A chain drive on the side of a field machine needs a cover against hands, clothes and stones. This part is the cover's outer face. Datum: the lower shaft, with the x axis toward the upper shaft's mean position.

- The chain reaches 57 mm from the lower shaft's axis.
- The upper shaft lies at x = 231. Round it the chain reaches 36.5 mm. For chain tension this shaft moves 12.5 mm either way, at 69° to the x axis.
- A rim of 1.5 mm sheet stands inside the face's edge and goes round the whole drive.
- Two M6 threaded pillars end behind the face, on the x axis at 75 and 138.
- The shaft ends stay 7 mm behind it.
- The cover comes off for chain care. Mud and spray; 60 a year.

Nothing projects through the cover, so the face can be flat: 2 mm DC01 sheet, laser-cut and welded to its rim.

The outline is two arcs joined by straight tangents, so the rim can follow it as one rolled strip. The lower radius is 68 mm, which leaves about 10 mm between chain and rim. The upper one is 53 mm. Inside the rim that is 51.5 mm, and with the shaft at either end of its travel the chain reaches 36.5 + 12.5 = 49 mm, so about 2.5 mm stays free. The upper arc is centred on the mean position, to share this room equally.

Two 6.6 mm holes meet the pillars. With two screws out, face and rim come off together and the chain is open.

The model, in build123d:

```python
"""Guard face."""

import math
from build123d import *

SIDES = (-1, 1)
CLEARANCE = {4: 4.5, 6: 6.6, 8: 9, 10: 11, 12: 13, 16: 17}
DRIVE_Y, DRIVE_Z = 60, 255
CHAIN_CENTRES = 227.7
OUTPUT_Z = 471
CHAIN_ANGLE = math.degrees(math.asin((OUTPUT_Z - DRIVE_Z) / CHAIN_CENTRES))
OUTPUT_Y = DRIVE_Y + CHAIN_CENTRES * math.cos(math.radians(CHAIN_ANGLE))
BASE_TRAVEL = (-3, 22)
GUARD_R = (68, 53)
GUARD_TOP_Y = OUTPUT_Y + sum(BASE_TRAVEL) / 2
GUARD_CENTRES = math.hypot(GUARD_TOP_Y - DRIVE_Y, OUTPUT_Z - DRIVE_Z)
GUARD_TAPER = math.asin((GUARD_R[0] - GUARD_R[1]) / GUARD_CENTRES)
GUARD_FACE_T = 2
GUARD_BOSSES = (75, 138)


def rod(d, z0, z1, at=(0, 0), mode=Mode.ADD):
    with Locations((*at, (z0 + z1) / 2)):
        Cylinder(d / 2, z1 - z0, mode=mode)


def guard_outline(inset):
    (r0, r1), a = [r - inset for r in GUARD_R], GUARD_TAPER
    low, high = [[(x + r * math.sin(a), s * r * math.cos(a)) for s in SIDES] for x, r in ((0, r0), (GUARD_CENTRES, r1))]
    with BuildSketch(mode=Mode.PRIVATE) as outline:
        with BuildLine():
            ThreePointArc(low[1], (-r0, 0), low[0])
            Line(low[0], high[0])
            ThreePointArc(high[0], (GUARD_CENTRES + r1, 0), high[1])
            Line(high[1], low[1])
        make_face()
    return outline.sketch


with BuildPart() as face:
    extrude(guard_outline(0), amount=GUARD_FACE_T, dir=(0, 0, 1))
    for x in GUARD_BOSSES:
        rod(CLEARANCE[6], 0, GUARD_FACE_T, (x, 0), Mode.SUBTRACT)

result = face.part
```
